Two footplates share one cross axle at the end of a leg rest. Each needs a hub that joins plate, axle and a tilting lever. Datum: the middle of the axle, measured outward.

- Axle: 16 mm ground stainless bar, with M6 threads across it at 45 and 99 mm.
- Footplate: its edge is curled round the hub, 25.5 mm inside, from 22 to 122 mm. Two M6 screws pass through plate and hub into the axle.
- Lever: 6 mm stainless plate with a 25.3 mm hole, centred at 167 mm; welded on.
- A loose collar ends at 12.75 mm and a bearing flange begins at 174.5 mm.
- A rider may put 1,000 N on one plate, 75 mm from the axle.
- Mud and hosing; parts must come apart again after years outdoors.
- 20 hubs a year.

The neighbours ask for a plain sleeve, so the hub is sawn from 304 tube, 25 mm outside with a 5 mm wall. Stainless suits the welded lever and won't rust fast to the axle.

It runs from 13 to 174 mm, a length of 161 mm, and so keeps small gaps to the collar and the bearing flange. Nearly the whole half of the axle is sleeved, which keeps the plate square to it.

The worst torque is 1,000 N × 75 mm = 75 N m. In this tube that means about 30 MPa of shear.

Two 6.6 mm holes go through one wall only. The screws pass there and hold in the axle, so they pull the curled plate tight onto the hub. The tube's 15 mm bore is drilled out and reamed to 16.1 mm after the lever is welded, because the weld shrinks the tube at that end. A 4.5 mm wall would leave only 0.1 mm to ream, and such a wall can vary by 10%, or 0.45 mm, so some bores would start too large.

The model, in CadQuery:

```python
"""Foot hub."""

import cadquery as cq

CLEAR = {3: 3.4, 4: 4.5, 5: 5.5, 6: 6.6, 8: 9, 10: 10.2}  # holes for screws; tapped holes stand at the thread's size
ANKLE_D = 16
FOOT_HUB_D = 25
FOOT_HUB_X = (13, 174)
FOOT_SCREWS_X = (45, 99)


def make_foot_hub():
    """Along z; the footplate's screws come from +x."""
    screws = (
        cq.Workplane("YZ", origin=(FOOT_HUB_D / 2, 0, 0))
        .pushPoints([(0, x) for x in FOOT_SCREWS_X])
        .circle(CLEAR[6] / 2)
        .extrude(-7)
    )
    return (
        cq.Workplane("XY", origin=(0, 0, FOOT_HUB_X[0]))
        .circle(FOOT_HUB_D / 2)
        .circle(ANKLE_D / 2 + 0.05)
        .extrude(FOOT_HUB_X[1] - FOOT_HUB_X[0])
        .cut(screws)
    )


result = make_foot_hub()
```
